This earthed floor carries the drive and electrics in a medical machine's head, indoors, in a shell 179 mm wide. From the column axis (x, y in mm), it rests on a 90 × 100 block centred at (0, −7), with M6 screws at x −35 and 5, y −39 and 25, and holds a gear case (M5, x 17 and 51, y 74 and 106), a motor bracket (M3, x 16 and 52, y 15), a supply at (−38, −44) on 44.4 × 69.8 centres, a board at (−4, −121) on 94 × 48, an M4 earth stud at (−52, 20), and the lower shell (M4 at (−68, −80), (66, −80), (−20, 112), (70, 45)). Five screw posts of the shell, up to 16.2 across, pass the floor's edge at (−68, −112), (68, −112), (−72, 18), (72, 18) and (−58, 114), and so does a socket with a nut 22 across at (65, −141). A 48 × 28 mains inlet, ears 58 apart, faces sideways at x −84.5, y 70, centred 43 above the underside; the gear case applies 29 N m, and 500 are built yearly.

Nearly everything bolts to one level, and only the mains inlet stands upright. That suits one sheet of S235, laser cut, with a single flange bent up for the inlet. Steel also gives a sound earth, and zinc plating keeps it conductive.

The gear case sits beyond the edge of the supporting block, so the sheet bends there. The case's foot is 47 mm wide and stands only 9 mm from the block, so the moment has little room to spread. Over a strip of 47 mm, a 4.76 mm sheet has a section modulus of 177 mm³, and 29 N m gives about 163 MPa, against a yield of 235 MPa. A 3 mm sheet would reach 411 MPa, well past yield.

That thickness also allows threads in the sheet itself for the lower shell and the inlet, and countersinks for the screws that hold gear case and motor bracket from below.

Three windows take out weight under the board, beside the supply and near the gear case. None crosses the loaded strip. The small holes are drilled after cutting, in a jig.

The model, in FreeCAD:

```python
"""Chassis. The origin lies on the column axis, 26.2 above the sheet's underside."""

from math import sin, tan
import FreeCAD as App
import Part
from FreeCAD import Vector

UP = Vector(0, 0, 1)
RIGHT = Vector(1, 0, 0)
SIDES = (-1, 1)


def outline(points):
    """A face through corners (x, y) and (x, y, radius)."""
    path = []
    for k, (x, y, *radius) in enumerate(points):
        here = Vector(x, y, 0)
        if not radius:
            path.append((here, None, here))
            continue
        r = radius[0]
        a, b = ((Vector(p[0], p[1], 0) - here).normalize() for p in (points[k - 1], points[(k + 1) % len(points)]))
        half = a.getAngle(b) / 2
        run = r / tan(half)
        middle = here + (a + b).normalize() * (r / sin(half) - r)
        path.append((here + a * run, middle, here + b * run))
    edges = []
    for k, (start, middle, end) in enumerate(path):
        edges.append(Part.LineSegment(path[k - 1][2], start).toShape())
        if middle:
            edges.append(Part.Arc(start, middle, end).toShape())
    return Part.Face(Part.Wire(edges))


def panel(width, length, radius, x=0, y=0):
    return [(x + a * width / 2, y + b * length / 2, radius) for a, b in ((-1, -1), (1, -1), (1, 1), (-1, 1))]


def grid(x, y, x0=0, y0=0):
    return [(x0 + a * x, y0 + b * y) for a in SIDES for b in SIDES]


def bore(at, way, d, sink=0):
    """The cutter for a hole through the sheet, with its countersink."""
    cutter = Part.makeCylinder(d / 2, CHASSIS_T + 1, Vector(*at), way)
    if sink:
        cutter = cutter.fuse(Part.makeCone(sink / 2, d / 2, (sink - d) / 2, Vector(*at), way))
    return cutter


CLEARANCE = {2: 2.4, 3: 3.4, 4: 4.5, 5: 5.5, 6: 6.6, 8: 9}
TRAY_SCREWS = [(-68, -80), (66, -80), (-20, 112), (70, 45)]
ELBOW_Y = 90
LOOP_Y = -7
CHASSIS_Z, CHASSIS_T, CHASSIS_BEND = -26.2, 4.76, 6
CHASSIS_SCREWS = grid(20, 32, -15, LOOP_Y)
INLET_X, INLET_Y, INLET_TOP, INLET_W, INLET_H, INLET_EARS = -84.5, 70, 31, 48, 28, 29  # IEC 60320 C14 module
INLET_FLANGE_W, INLET_FLANGE_TOP = 68, 38
SUPPLY_AT, SUPPLY_SCREWS = (-38, -44), grid(22.2, 34.9)  # 2 x 3 inch, in a closed case
BOARD_AT = (-4, -121)
BOARD_SCREWS = grid(47, 24)
STANDOFF_D = 4.2
STANDOFFS = [(cx + x, cy + y) for (cx, cy), spots in ((SUPPLY_AT, SUPPLY_SCREWS), (BOARD_AT, BOARD_SCREWS)) for x, y in spots]
EARTH_AT = (-52, 20)
CHASSIS_WINDOWS = [panel(76, 38, 6, *BOARD_AT), panel(40, 36, 6, 32, -70), panel(38, 36, 6, -18, 85)]
WORM_X = 34
CASE_SCREWS = grid(17, 16, WORM_X, ELBOW_Y)
MOTOR_Y = 11
MOTOR_PLATE_T = 7.94
MOTOR_FEET = 18
INLET_ROOT = INLET_X + CHASSIS_T + CHASSIS_BEND + 6
INLET_SECTION = [
    (INLET_X, INLET_FLANGE_TOP),
    (INLET_X, CHASSIS_Z, CHASSIS_BEND + CHASSIS_T),
    (INLET_ROOT, CHASSIS_Z),
    (INLET_ROOT, CHASSIS_Z + CHASSIS_T),
    (INLET_X + CHASSIS_T, CHASSIS_Z + CHASSIS_T, CHASSIS_BEND),
    (INLET_X + CHASSIS_T, INLET_FLANGE_TOP),
]
INLET_Z = INLET_TOP - INLET_H / 2
CHASSIS = [(INLET_ROOT, INLET_Y - INLET_FLANGE_W / 2), *((x, y, 3) for x, y in (
    (-62, INLET_Y - INLET_FLANGE_W / 2), (-62, 8), (-78, 8), (-78, -100), (-59, -100), (-59, -153), (51, -153), (51, -100), (78, -100), (78, 8), (62, 8), (62, 28), (78, 28))),
    (78, 124, 12), (-46, 124, 3), (-46, INLET_Y + INLET_FLANGE_W / 2, 3), (INLET_ROOT, INLET_Y + INLET_FLANGE_W / 2)]
CHASSIS_HOLES = [*(bore((x, y, CHASSIS_Z), UP, CLEARANCE[6]) for x, y in CHASSIS_SCREWS),
                 *(bore((x, y, CHASSIS_Z), UP, STANDOFF_D) for x, y in STANDOFFS),
                 bore((*EARTH_AT, CHASSIS_Z), UP, 4),
                 *(bore((x, y, CHASSIS_Z), UP, CLEARANCE[5], sink=11.3) for x, y in CASE_SCREWS),
                 *(bore((x, y, CHASSIS_Z), UP, 4) for x, y in TRAY_SCREWS),
                 *(bore((WORM_X + s * MOTOR_FEET, MOTOR_Y + MOTOR_PLATE_T / 2, CHASSIS_Z), UP, CLEARANCE[3], sink=6.8) for s in SIDES),
                 *(bore((INLET_X, INLET_Y + s * INLET_EARS, INLET_Z), RIGHT, 3) for s in SIDES)]

sheet = outline(CHASSIS).extrude(UP * CHASSIS_T).translated(Vector(0, 0, CHASSIS_Z))

flange = outline(INLET_SECTION).extrude(UP * INLET_FLANGE_W)
flange = flange.rotated(Vector(0, 0, 0), RIGHT, 90).translated(Vector(0, INLET_Y + INLET_FLANGE_W / 2, 0))

chassis = sheet.fuse(flange).removeSplitter()

inlet = Part.makeBox(4 * CHASSIS_T, INLET_W, INLET_H,
                     Vector(INLET_X - 2 * CHASSIS_T, INLET_Y - INLET_W / 2, INLET_Z - INLET_H / 2))
windows = [outline(window).extrude(UP * CHASSIS_T).translated(Vector(0, 0, CHASSIS_Z)) for window in CHASSIS_WINDOWS]

result = chassis.cut([inlet, *windows, *CHASSIS_HOLES]).removeSplitter()
Part.show(result)
```
